What opens these kitchen shears is a spring hidden between the blades. Its chamber is a ring round the pivot, from 7.1 to 10.3 mm radius and 4.7 mm high, half in each blade. From each half a slot leaves on a tangent, with its outer wall 8.6 mm from the axis and room along that wall for a leg up to 9.3 mm long. With the shears locked, the two slots start at the same place and run opposite ways. The blades turn 29 degrees, from 1 degree past locked to the opening stop. At the stop the spring must still give 200 N mm; shut, it may give 1,000 N mm at most. It should last 50,000 strokes, in grease and dishwater. 200,000 a year.

The chamber's height is the limit, so I use square wire: at 1.5 mm it is 1.7 times as stiff as round wire. The coil stands 4.59 mm high in the 4.7 mm, with room between its turns for the eighth of a turn that winding adds. The material is 301 spring stainless, coiled and stress relieved.

With 1.875 turns at a mean diameter of 17.7 mm, the rate is 185,000 x 0.42/110 = about 710 N mm per radian, or 12.4 per degree. I leave 17 degrees of wind at the stop, which gives 210 N mm, and so 46 degrees and 570 N mm when shut. That bends the wire to 570/0.5625 = about 1,010 MPa, some 1,100 on the inside of the curve. It is high but below the strength of hard-drawn 301; the 50,000 strokes have to be tested.

The coil is left-handed, so closing tightens it toward the hub, which supports it. Both legs are straight, 9 mm long, and bear on the slots' outer walls.

The model shows the spring free, as it is coiled. In the locked shears it is wound by 45 degrees, to two turns at a mean diameter of 16.6 mm. Coiled to that shape, it would be slack when locked and give none of the 200 N mm at the stop. So I take those 45 degrees out: 1.875 turns at a mean diameter of 16.6 x 2/1.875 = 17.7 mm, from the same length of wire and with the same legs. Free, the coil is 19.2 mm across and still goes into the ring, which is 20.6 mm across.

The model, in FreeCAD:

```python
"""Spring, drawn free, as coiled. The locked shears wind it until both legs leave the coil at +x.

The origin is on the coil's own axis. In the locked shears this lies 0.45 mm off the pivot's axis,
toward -x, so that the coil touches the hub where the legs leave.
"""

import FreeCAD as App
import Part
from FreeCAD import Vector

WIRE, WIRE_CORNER, COIL_PITCH, LEG = 1.5, 0.2, 1.65, 9  # the pitch leaves room to wind up
WOUND_R, WOUND_TURNS, WIND = 8.3, 2, 45  # in the locked shears, the wind in degrees
TURNS = WOUND_TURNS - WIND / 360
COIL_R = WOUND_R * WOUND_TURNS / TURNS  # from the same length of wire
COIL_H = TURNS * COIL_PITCH

coil = Part.makeHelix(COIL_PITCH, COIL_H, COIL_R, 0, True)  # left-handed
coil.translate(Vector(0, 0, -COIL_H / 2))

# The square between the corner centres, grown by the corner radius
flat = WIRE / 2 - WIRE_CORNER
corners = [(-flat, -flat), (flat, -flat), (flat, flat), (-flat, flat), (-flat, -flat)]
section = Part.makePolygon([Vector(COIL_R + x, 0, -COIL_H / 2 + z) for x, z in corners])
section = section.makeOffset2D(WIRE_CORNER)

part = coil.makePipeShell([section], True, True)  # solid, Frenet
ends = [face for face in part.Faces if isinstance(face.Surface, Part.Plane)]
legs = [end.extrude(end.normalAt(0, 0) * LEG) for end in ends]

result = part.multiFuse(legs)
Part.show(result)
```
